We need the driven hub for a glass disc in a hand-cranked electrostatic machine. It clamps the disc and takes the belt.

Measure from the hub's seat, z = 0, on a soft washer 28 mm outside and 14.3 mm inside that lies on the glass. A bush with an M14 × 1 male thread comes through the washer and ends at z = 24. The bush runs on the spindle, and its end must take the thrust against a washer at z = 24.2. A 4 mm round belt runs in the plane z = 18.5, from a pulley of 104 mm pitch diameter. The disc should make 3.5 to 4.5 turns per pulley turn. Belt torque is at most 195 Nmm. Stay within 20 mm of the axis, as a charged conductor ends beyond. It works indoors, in full view. We make 600 a year.

The hub has to be nut and belt wheel in one, so I turn it from free-cutting brass and nickel it for looks.

A groove root of 23 mm puts the belt at 27 mm pitch diameter, and 104 / 27 = 3.85 turns. That is a tight bend for a 4 mm cord, so the belt will be a wearing part. The groove is 2.5 mm deep with a round bottom. It leaves 4.5 mm of metal over the M14 × 1 thread and a 2.5 mm lip at the outer end.

The outside is 28 mm, the same as the soft washer, so the clamping pressure spreads over nearly the whole washer. The length is 23 mm. The bush then stands 1 mm proud and takes the thrust, and the hub never rubs.

Two blind holes, 2.5 mm across and 20 mm apart in the outer face, take a pin spanner. The thread can then be tightened without marking the nickel. Both rims have 0.5 mm chamfers.

The model, in CadQuery:

```python
"""Hub. Screws onto the bush and clamps the glass between two soft washers; a jig centres the glass while the shellac sets."""

import cadquery as cq

DISC_T = 3
HUB_D = 28
HUB_ROOT = 23
HUB_L = 23
HUB_THREAD = 14
SPACER = (20, 10.5, 1)
FLANGE_T = 1
PAD_T = 0.5
PIN_HOLE = 2.5
PIN_DEPTH = 2.5
HUB_PINS = 20
BUSH_AT = SPACER[2] / 2
DISC_AT = BUSH_AT + FLANGE_T + PAD_T
SECTOR_AT = DISC_AT + DISC_T
HUB_AT = SECTOR_AT + PAD_T
BELT_D = 4
BELT_AT = 24


def bore(d, depth):
    """A blind hole that runs down from the origin and ends in a drill point."""
    return (
        cq.Workplane("XZ")
        .polyline([(0, 0), (d / 2, 0), (d / 2, -depth), (0, -depth - 0.18 * d)])
        .close()
        .revolve(360, (0, 0, 0), (0, 1, 0))
    )


def belt_groove(root_d, z):
    """The room that a round belt takes, open outward."""
    return (
        cq.Workplane("XZ")
        .moveTo(root_d / 2 + 3 * BELT_D / 2, z)
        .slot2D(3 * BELT_D, BELT_D)
        .revolve(360, (0, 0, 0), (0, 1, 0))
    )


hub = (
    cq.Workplane("XY")
    .circle(HUB_D / 2)
    .extrude(HUB_L)
    .faces("<Z or >Z")
    .edges()
    .chamfer(0.5)
    .cut(belt_groove(HUB_ROOT, BELT_AT - HUB_AT))
    .faces(">Z")
    .workplane(origin=(0, 0, HUB_L))
    .hole(HUB_THREAD)
)
for s in (-1, 1):
    hub = hub.cut(bore(PIN_HOLE, PIN_DEPTH).translate((s * HUB_PINS / 2, 0, HUB_L)))

result = hub
```
